Hold two batteries down in a mower that climbs steep banks and might roll over. Together they weigh 15.6 kg, are 332 mm wide, and have tops 127 mm above the chassis floor. They stand in a tray 342 mm wide outside.

A sponge pad, 10 mm thick and to be squeezed by 3 mm, lies on the batteries, since cases vary in height. M6 bolts come up through the floor 195 mm to each side of the middle, and there is no room for a spanner above them. The chassis walls are 245 mm from the middle. The battery poles lie 68 mm behind the line through the two bolts and must stay free, as must the fuse block on one of them, which reaches to 30 mm behind that line. One per machine, 200 a year.

The strap is a bridge with two feet, folded from one 2 mm strip of DC01. Its inside height is 134 mm: 127 mm of battery and 7 mm of squeezed pad. Inside it is 348 mm wide, which leaves 3 mm on each side of the tray. At 50 mm wide it reaches only 25 mm behind its centre line, well short of the poles and 5 mm short of the fuse block, or 2 mm if the batteries slide forward by their 3 mm of play. It must not be made wider to the rear.

With the mower on its back it carries the batteries' full weight, 153 N. Because the corners are stiff, legs and top share the bending. As a frame on hinged feet, its greatest moment is about 153 × 0.35 / 15 = 3.6 N·m, or 107 MPa on a 50 × 2 mm section. DC01 may yield from 140 MPa, so under that weight the strip will flex, but it should not stay bent. The blows of a roll-over are harder: from 1.3 times the weight it may stay bent. Check the strap after every roll-over, and replace it if it is bent.

Each foot has an 8 mm hole that centres an M6 weld nut, so the bolts are turned from below only. It is powder coated after the nuts are on.

CAD program (build123d, mm):

```python
"""Battery strap."""

from math import radians, sin, tan
from build123d import *

SIDES = (1, -1)  # right, left
PILOT = {6: 8, 8: 10.5, 10: 12.5, 12: 14.8}  # DIN 929: the hole that centres it
SKIN_T = 2
BATTERY = (166, 175, 125)
STRAP_FOOT_X = 195
BATTERY_PLAY, STRAP_W, CUSHION_T, CUSHION_SQUEEZE = 3, 50, 10, 3  # cases vary by 2 mm


def outline(points, plane=Plane.XY):
    """A face through corners (u, v) or (u, v, radius)."""
    corners, turns, edges = [Vector(*p[:2]) for p in points], [], []
    for k, (here, p) in enumerate(zip(corners, points)):
        back, on = ((corners[j % len(points)] - here).normalized() for j in (k - 1, k + 1))
        r, half = p[2] if len(p) > 2 else 0, radians(back.get_angle(on)) / 2
        turns.append([here + way * (r / tan(half)) for way in (back, on)] + [here + (back + on).normalized() * (r / sin(half) - r)] if r else [here] * 3)
    for (a, b, middle), following in zip(turns, turns[1:] + turns[:1]):
        if (a - b).length > 1e-6:
            edges.append(Edge.make_three_point_arc(a, middle, b))
        if (b - following[0]).length > 1e-6:
            edges.append(Edge.make_line(b, following[0]))
    face = Face(Wire(edges))
    return plane * (face if face.normal_at().Z > 0 else -face)


def folded(points, t, plane=Plane.XY, r=None):
    """The section of a bent sheet: one face runs through points, the metal lies to its left, r is the inside radius."""
    r = r or (t if t < 6 else t + 2)
    ways = [(Vector(*b) - Vector(*a)).normalized() for a, b in zip(points, points[1:])]
    near, far = [], []
    for p, a, b in zip(points, ways[:1] + ways, ways + ways[-1:]):
        turn, mitre = a.cross(b).Z, (a + b) * (t / (1 + a.dot(b)))
        radii = (0, 0) if abs(turn) < 1e-9 else (r + t, r) if turn > 0 else (r, r + t)
        near.append((*p, radii[0]))
        far.append((p[0] - mitre.Y, p[1] + mitre.X, radii[1]))
    return outline(near + far[::-1], plane)


def holes(points, d, plane=Plane.XY, depth=2000):
    with Locations(*[plane.location * Pos(*p) for p in points]):
        Hole(d / 2, depth)


w, h, foot = BATTERY[0] + BATTERY_PLAY + 3 * SKIN_T + 1, BATTERY[2] + 2 * SKIN_T + CUSHION_T - CUSHION_SQUEEZE, STRAP_FOOT_X + 12
with BuildPart() as strap:
    extrude(folded([(foot, SKIN_T), (w, SKIN_T), (w, h), (-w, h), (-w, SKIN_T), (-foot, SKIN_T)], SKIN_T, Plane.XZ), amount=STRAP_W / 2, both=True)
    holes([(s * STRAP_FOOT_X, 0) for s in SIDES], PILOT[6])

result = strap.part
```
